The upper of two coaxial knobs under a microscope stage moves the stage fore and aft. It drives a hanging brass barrel, 14 mm in diameter, whose lower end is the datum.

Below that end, on a fixed post, sit a spring washer of 16 mm outside diameter and two nuts, 15 mm across corners, reaching 8.6 mm down. The knob must turn around them without touching and hide them. The lower knob, 21 mm in diameter, begins 10.7 mm below the datum and turns separately.

Above, the barrel is plain for 39 mm. Up to 37 mm above the datum, nothing else comes within 18 mm of the axis. Turning takes 40 N mm, and it must be possible to move the knob clear again so that the nuts can be reset. It gets wiped with 70% ethanol. We build 2,000 microscopes a year, with one such knob each.

The knob has to grip a barrel above and clear nuts below, so it is a sleeve with two bores. The upper 10 mm is bored to 14.05 mm and slides on the barrel. The lower 11 mm is 17 mm wide, which leaves 0.5 mm around the washer and 1 mm around the nuts' corners. It ends 0.7 mm above the lower knob, so the two don't drag each other.

The 17 mm bore runs 1 mm past the barrel's end. If it stopped level with that end, the washer, which presses there, would reach 0.5 mm under the step between the bores and touch it. The extra depth leaves 1 mm above the washer and 10 mm of bore on the barrel.

An M3 set screw, 6 mm above the barrel's end, holds it; with it loose, the knob slides up the barrel and frees the nuts. The 25 mm outside leaves 5.5 mm of wall for its thread, and 40 N mm becomes 3.2 N at the fingers.

I turn it from aluminium 6061 and anodise it black. The plain round shape needs no mould, and the metal thread survives repeated setting.

CAD program (build123d, mm):

```python
"""Y knob, upright about the z axis; the barrel's lower end, the datum, is at z = 90."""

from math import radians, tan
from build123d import *

CUT = Mode.SUBTRACT
UP = (0, 0, 1)
LEFT = (-1, 0, 0)
BARREL_Z = 90
Y_KNOB_Z = (80, 101)


def rod(d, length, start=(0, 0, 0), way=UP, draft=0):
    """A round bar or hole from start along way; with draft it widens as it goes."""
    plane = Plane(origin=start, z_dir=way)
    return Solid.make_cone(d / 2, d / 2 + length * tan(radians(draft)), length, plane) if draft else Solid.make_cylinder(d / 2, length, plane)


def turned(*outline, edge=0.25):
    """Revolves an outline of (diameter, z) about z, and breaks its square outside edges."""
    p = [Vector(d / 2, z) for d, z in outline]
    sense, points = sum(a.cross(b).Z for a, b in zip(p, p[1:] + p[:1])), []
    for a, b, c in zip(p[-1:] + p, p, p[1:] + p[:1]):
        u, v = (b - a).normalized(), (c - b).normalized()
        square = edge and b.X and u.cross(v).Z * sense > 0 and abs(u.dot(v)) < 0.1 and min((b - a).length, (c - b).length) > 2.2 * edge
        points += [b - u * edge, b + v * edge] if square else [b]
    with BuildPart() as part:
        with BuildSketch(Plane.XZ):
            Polygon(*points, align=None)
        revolve(axis=Axis.Z)
    return part.part


a, b = Y_KNOB_Z
with BuildPart() as part:
    add(turned((17, a), (25, a), (25, b), (14.05, b), (14.05, BARREL_Z + 1), (17, BARREL_Z + 1), edge=0.5))  # the step clears the washer by 1
    add(rod(3, 14, (0, 0, b - 5), LEFT), mode=CUT)

result = part.part
```
